A servo's housing needs a lower lid that closes over the motor's end and the circuit board, and holds the lead's rubber strain relief. Datum: centre of the underside, Z up, mm.

1. It meets a 40 x 20 case at Z 7 and locates in a recess 37.7 x 17.7, 1.2 deep. Round the recess, a soft sealing ring of 0.7 section lies in a rebate 39.3 x 19.3, 0.53 deep, and bears on the lid's rim.
2. Four screws, 2 x 32, enter from below at X ±17.7, Y ±7.7. Their thread starts at Z 26.6 and needs 6; the holes end at Z 33.6. Heads are 3.8 across and 1.65 high, each with a 2 x 0.5 O-ring.
3. Motor: 17 across, axis X 9.85, rear face Z 4.6.
4. Board: 15.4 wide, from X -17.4 to 15, its -X corners notched 2.5 x 2.8 for the screws; underside Z 3.3, solder tails down to Z 2.2; fixed to the motor. Back it against shocks but never bend it.
5. Strain relief at the -X end, centre Z 5.3: neck 6 x 3.8, inner flange 7.4 x 3.8 x 1. It arrives already on the lead.
6. Splash-proof; 200,000 a year.

A lid with this many seats, at this volume, is a moulding. Glass-filled nylon keeps it stiff under four screws.

The corners step back by 0.9 mm. Heads bearing there put the screw tips at Z 32.9, with 6.3 mm in the thread, and stand only 0.75 mm below the underside. Seats 0.4 mm deep squeeze the O-rings by 20 %. The lid's flat rim squeezes the case's sealing ring by 24 %.

A lip 1 mm high, 37.6 x 17.6, locates the lid. It is left open at the screws, the motor and the lead. The gap at the motor's end is 7.4 mm wide: at 6.6 mm, two corners of the lip would overhang the motor's clearance by about 0.15 mm above Z 7.7, and catch on the mould's core. The 2 mm walls thin to about 1.1 beside the motor. Four small ledges stop 0.2 mm short of the board, so they catch it in a shock and otherwise leave it alone.

The strain relief drops into a notch open to the rim, 5.6 mm wide at the lead's height, which squeezes the 6 mm neck. The notch's sides lean 3 degrees so that the mould's halves can shut along them.

The part in CadQuery (millimetres):

```python
"""Bottom cover."""

import math
import cadquery as cq

CASE_L, CASE_W, CASE_R = 40, 20, 1.2
BOTTOM_H = 7
DRAFT = 0.6
WALL = 1.2
SCREW_X, SCREW_Y = 17.7, 7.7
SCREW_CLEAR = 2.2
CORNERS = [(i * SCREW_X, j * SCREW_Y) for i in (-1, 1) for j in (-1, 1)]
# gears: module, teeth
MOTOR_PINION, FIRST_WHEEL = (0.3, 10), (0.3, 48)
THIRD_PINION, OUTPUT_WHEEL = (0.5, 11), (0.5, 33)  # both shifted outward, for thick bronze teeth
OUTPUT_SPREAD = 0.25  # by which those two shifts part the last pair of axes


def centres(pinion, wheel):
    return pinion[0] * (pinion[1] + wheel[1]) / 2


OUTPUT_X = -10.1
MIDDLE_X = OUTPUT_X + centres(THIRD_PINION, OUTPUT_WHEEL) + OUTPUT_SPREAD
MOTOR_X = MIDDLE_X + centres(MOTOR_PINION, FIRST_WHEEL)
DECK_Z = 22.6
BOARD_Z = 3.3
BLEND = 0.3
GEAR_ROOM = 0.2
DECK = (37.6, 17.6)
DECK_CORNER = 4
FLOOR_T, BOTTOM_WALL, LIP_H, BOTTOM_EDGE = 1.3, 2, 1, 0.4  # walls and lip
STEP_L, STEP_H, STEP_R = 4.6, 0.9, 1.9  # stepped-back corners, on which the screw heads bear
HEAD_RING_SEAT = (3.2, 0.4)
SCREW_PAD_D, SCREW_TUBE_D = 6.6, 4.2
LEDGE_X, LEDGE, LEDGE_GAP = (-7, 3), (1, 2), 0.2  # back the board against shocks, and never bend it
LIP_GAPS = (10.5, 7.4)  # the lip opens for the motor, at the sides and at the end, wide enough not to overhang its clearance
LEAD_Z = 5.3
RELIEF_NOTCH = (5.6, 3.4)
NOTCH_LEAN = 3  # of the notch's sides, along which the mould's halves shut; the notch has its width at the lead's height
RELIEF_INNER = (7.4, 3.8)
MOTOR_D = 17
MOTOR_L = 18


def level(z):
    return cq.Workplane("XY", origin=(0, 0, z))


def bottom_cover_skin():
    """The outside of the bottom cover, before it is hollowed."""
    outline = cq.Sketch().rect(CASE_L, CASE_W).vertices().fillet(CASE_R)
    steps = (
        level(0)
        .rarray(CASE_L, CASE_W, 2, 2)
        .rect(2 * STEP_L, 2 * STEP_L)
        .extrude(STEP_H)
        .edges("|Z")
        .fillet(STEP_R)
    )
    skin = level(BOTTOM_H).placeSketch(outline).extrude(-BOTTOM_H, taper=DRAFT).cut(steps)
    sides = skin.faces().filter(lambda face: face.BoundingBox().zlen > STEP_H + 1)
    skin = (
        sides.add(skin.faces("<Z"))
        .edges()
        .filter(lambda e: e.Center().z < STEP_H + 0.01)
        .fillet(BOTTOM_EDGE)
    )
    seats = level(0).pushPoints(CORNERS).circle(HEAD_RING_SEAT[0] / 2).extrude(STEP_H + HEAD_RING_SEAT[1])
    return skin.cut(seats)


def relief_notch():
    """Section of the notch for the strain relief's neck, open to the rim."""
    wide, deep = RELIEF_NOTCH
    lean = deep / 2 * math.tan(math.radians(NOTCH_LEAN))
    low, high = LEAD_Z - deep / 2, LEAD_Z + deep / 2
    return (
        cq.Workplane("YZ")
        .polyline([
            (-wide / 2 + lean, low),
            (wide / 2 - lean, low),
            (wide / 2 + lean, high),
            (-wide / 2 - lean, high),
        ])
        .close()
    )


top = BOTTOM_H + LIP_H

tubes = (
    cq.Sketch()
    .rarray(2 * SCREW_X + SCREW_TUBE_D / 2, 2 * SCREW_Y + SCREW_TUBE_D / 2, 2, 2)
    .rect(1.5 * SCREW_TUBE_D, 1.5 * SCREW_TUBE_D)
    .reset()
    .vertices()
    .fillet(SCREW_TUBE_D / 2)
)
ledges = [(x, j * (CASE_W / 2 - BOTTOM_WALL)) for x in LEDGE_X for j in (-1, 1)]
room = (
    level(top)
    .rect(CASE_L - 2 * BOTTOM_WALL, CASE_W - 2 * BOTTOM_WALL)
    .extrude(FLOOR_T - top, taper=DRAFT)
    .cut(level(top).placeSketch(tubes).extrude(FLOOR_T - top, taper=-DRAFT))
    .cut(level(FLOOR_T).pushPoints(CORNERS).circle(SCREW_PAD_D / 2).extrude(STEP_H))
    .cut(level(FLOOR_T).pushPoints(ledges).rect(*LEDGE).extrude(BOARD_Z - LEDGE_GAP - FLOOR_T))
    .union(  # the walls give way to the motor
        level(DECK_Z - MOTOR_L - 2 * GEAR_ROOM)
        .center(MOTOR_X, 0)
        .circle(MOTOR_D / 2 + 2 * GEAR_ROOM)
        .extrude(BOTTOM_H / 2, taper=-DRAFT)
    )
    .edges("<Z")
    .fillet(BLEND)
)

# locating lip, open round the screws
lip = (
    cq.Sketch()
    .rect(*DECK)
    .rarray(*DECK, 2, 2)
    .rect(2 * DECK_CORNER, 2 * DECK_CORNER, mode="s")
    .reset()
    .push([(MOTOR_X, 0)])
    .rect(LIP_GAPS[0], CASE_W, mode="s")
    .reset()
    .push([(MOTOR_X, 0)])
    .rect(CASE_W, LIP_GAPS[1], mode="s")
    .reset()
    .push([(-CASE_L / 2, 0)])
    .rect(4 * BOTTOM_WALL, RELIEF_INNER[0] + GEAR_ROOM, mode="s")
    .reset()
)
cover = (
    bottom_cover_skin()
    .union(level(BOTTOM_H).placeSketch(lip).extrude(LIP_H))
    .cut(room)
    .cut(level(0).pushPoints(CORNERS).circle(SCREW_CLEAR / 2).extrude(top))
)

# notch for the strain relief's neck, and a pocket for its inner flange
pocket_h = RELIEF_NOTCH[1] + LIP_H
pocket_w = RELIEF_INNER[0] + GEAR_ROOM
spread = 2 * pocket_h * math.tan(math.radians(DRAFT))
pocket = (
    level(LEAD_Z - RELIEF_NOTCH[1] / 2)
    .center(WALL - CASE_L / 2 + BOTTOM_WALL / 2, 0)
    .rect(BOTTOM_WALL, pocket_w)
    .workplane(offset=pocket_h)
    .rect(BOTTOM_WALL + spread, pocket_w + spread)
    .loft(ruled=True)
)
cover = cover.cut(relief_notch().extrude(-CASE_L / 2)).cut(pocket)

result = cover
```
